The output of a robot's wrist joint needs a flange that carries the next link. Datum: the steel hub's end face, z = 0, positive toward the next link.

- Hub face: from 16 to 30 mm across. Behind it lie eight M4 threads on a 24 mm circle, tightened to 4 N m.
- Bearing inner ring: bore 30 mm, outer face at z = 5. A 0.3 mm picked shim lies on it and must set the nip.
- Lip seal for a 38 mm track, from z = 5.5 to 9.5. The fixed housing ends at 9.5.
- Next link: port bore 66 mm from z = 10 to 17, with twelve radial M2.5 screws at z = 13.5, the first at 15°.
- A wire tube 9 mm across passes through the centre, and a steel plate 31.6 mm across goes under the M4 heads.

Peak torque is 54 N m, speed 30 rpm. Three per arm, 1,500 a year.

Turning gives all the concentric seats in 6061-T6; only the screw holes are drilled afterwards.

A pilot 29.99 mm across enters the bearing ring, and its end seats on the hub. The shoulder behind it stands at z = 5.3, so the shim sets the ring's nip. Eight M4 clamp with about 42 kN. Even if all of it went through the hub face, that would be some 133 MPa. By friction they carry 42 × 12 mm × 0.15 = 76 N m, above the 54 N m peak.

The 38 mm hub is the seal's track. At 30 rpm the lip runs at 0.06 m/s, which keeps it cool but doesn't spare a soft track. Seals ask for about 45 HRC; bare 6061-T6, at some 95 HB, is far softer, and dirt under the lip would score it until grease leaks. So the track is hard-anodised 0.04 mm thick, which gives it some 450 HV, or about 45 HRC. It is turned to 37.96 mm; half the coat's thickness grows outward and brings it to 38 mm, and it is then polished to Ra 0.4. All the rest is masked: pilot, clamped faces, rim and the M2.5 threads, which the coat would narrow by some 0.08 mm, so that their screws would jam.

The rim, 65.92 mm across and 7 thick, fills the port and starts 0.5 mm off the fixed housing. Each of its twelve M2.5 threads takes 54 / (12 × 0.033) = 136 N. A recess 32 mm across and 4.5 deep holds the steel plate, and a 12 mm bore clears the wire tube.

The part in CadQuery (millimetres):

```python
"""Small output flange.

The brief's datum, the hub's end face, lies at z = -41.5 here, and the next link is toward -z.
The seal's track, 38 across, is drawn as finished: hard-anodised 0.04 thick and polished to Ra 0.4, with all the rest masked.
"""

import cadquery as cq

LEAD_IN, EDGE = 0.5, 0.3  # chamfers
PORT_PLAY = 0.08
PILOT = 0.01
PITCH = {2: 0.4, 2.5: 0.45, 3: 0.5, 4: 0.7, 5: 0.8, 6: 1, 8: 1.25}
CLEAR = {2.5: 2.9, 3: 3.4, 4: 4.5, 5: 5.5, 6: 6.6, 8: 9}
OUTPUT_SCREWS = 8

end = -51
neck, port, seam = 44, 51, -51.5
spigot_d, port_n, port_m, port_screw = 66, 12, 2.5, 8
roller, roller_z, shim, out_seal, recess = (30, 55, 10), -46.5, 0.3, (38, 48, 4), (32, -54)  # output bearing
out_pcd, out_m = 24, 4
tube = (9, 12)


def chamfered(corners):
    """(diameter, z) or (diameter, z, chamfer) corners as a closed line of (radius, z)."""
    spots, line = [cq.Vector(c[0] / 2, c[1]) for c in corners], []
    for k, corner in enumerate(corners):
        ways = [(other - spots[k]).normalized() for other in (spots[k - 1], spots[(k + 1) % len(spots)])]
        line += [spots[k] + way * corner[2] for way in ways] if len(corner) > 2 else [spots[k]]
    return [(p.x, p.y) for p in line]


def tap(plane, m, depth):
    """Blind threads, with the tap drill's hole four pitches deeper."""
    thread = plane.circle(m / 2).extrude(-depth)
    drill = plane.circle((m - PITCH[m]) / 2).extrude(-(depth + 4 * PITCH[m]))
    return thread.union(drill)


def output_flange_section():
    """The flange seats on its hub, so that the shim, and not the screws' pull, sets the nip on the bearing's ring."""
    tip, middle = seam + neck - port, roller_z + roller[2] / 2
    back, shoulder = end - 0.5, roller_z - shim
    return [(recess[0], tip, 1), (spigot_d - PORT_PLAY, tip, LEAD_IN), (spigot_d - PORT_PLAY, back, EDGE), (out_seal[0], back), (out_seal[0], shoulder, LEAD_IN),
            (roller[0] - PILOT, shoulder), (roller[0] - PILOT, middle, LEAD_IN), (tube[1], middle, EDGE), (tube[1], recess[1], EDGE), recess]


flange = (
    cq.Workplane("XZ")
    .polyline(chamfered(output_flange_section()))
    .close()
    .revolve(360, (0, 0, 0), (0, 1, 0))
    .faces(">Z")
    .workplane(origin=(0, 0, 0))
    .polarArray(out_pcd / 2, 0, 360, OUTPUT_SCREWS)
    .hole(CLEAR[out_m])
)

# Round the spigot that stands in a port
spigot = cq.Workplane("YZ", origin=(spigot_d / 2, 0, seam + (neck - port) / 2))
screw = tap(spigot, port_m, port_screw - 2)
for k in range(port_n):
    flange = flange.cut(screw.rotate((0, 0, 0), (0, 0, 1), (180 + k * 360) / port_n))

result = flange
```
